Small wheels press the lower run of a tracked robot's belt to the floor between its end wheels. Each turns on a fixed steel pin, 4 mm across, held by two brass eyes whose facing ends are 29 mm apart. The pin's axis is 16.5 mm above the belt's inner face. That face is 22 mm wide, between flanges that stand 5 mm above it and must keep the belt from wandering off the wheel.

Normally a wheel carries about 10 N; over an obstacle one may briefly bear the whole 45 N. At full speed it turns at about 180 rpm. The floor is dusty and nobody will oil it. We need 40 a year.

Forty wheels a year don't pay for a mould, and the load is light, so these are printed in PA12 powder. The nylon runs straight on the steel pin: 45 N over a bore 4 mm by 28.4 mm is only 0.4 MPa. The bore is 4.4 mm, to allow for the print's accuracy, with a lead-in at each end.

The tread is 33 mm across and 20 mm wide, which leaves 1 mm to each flange. The hub is slimmer, 10 mm, and longer, 28.4 mm. It passes above the flanges and ends 0.3 mm short of each eye, so the wheel needs no spacers. The sides are recessed by 3 mm, and six 6 mm holes through the web save material.

CAD program (CadQuery, mm):

```python
"""Road wheel."""

import cadquery as cq

WHEEL_W = 20
ROAD_WHEEL_D = 33
ROAD_PIN_D = 4
STEM_Y = 19
EYE_HOLE = 4.5
PRINT_PLAY = 0.4


def revolve_section(points):
    """A round piece about Z, from its half section as (radius, z) points."""
    return cq.Workplane("XZ").polyline(points).close().revolve(360, (0, 0, 0), (0, 1, 0))


def bore(d, z0, z1):
    """A bore with a lead-in at each end."""
    return revolve_section(
        [(0, z0), (d / 2 + 0.5, z0), (d / 2, z0 + 0.5), (d / 2, z1 - 0.5), (d / 2 + 0.5, z1), (0, z1)]
    )


def make_road_wheel():
    r, w, hub = ROAD_WHEEL_D / 2, WHEEL_W / 2, STEM_Y - EYE_HOLE - 0.3
    half = [(0, hub), (5, hub), (5, w - 3), (r - 3, w - 3), (r - 2.5, w), (r - 0.6, w), (r, w - 0.6)]
    wheel = revolve_section(half + [(x, -z) for x, z in half[::-1]])
    holes = cq.Workplane("XY").polarArray(9.2, 0, 360, 6).circle(3).extrude(hub, both=True)
    return wheel.cut(holes).cut(bore(ROAD_PIN_D + PRINT_PLAY, -hub, hub))


result = make_road_wheel()
```
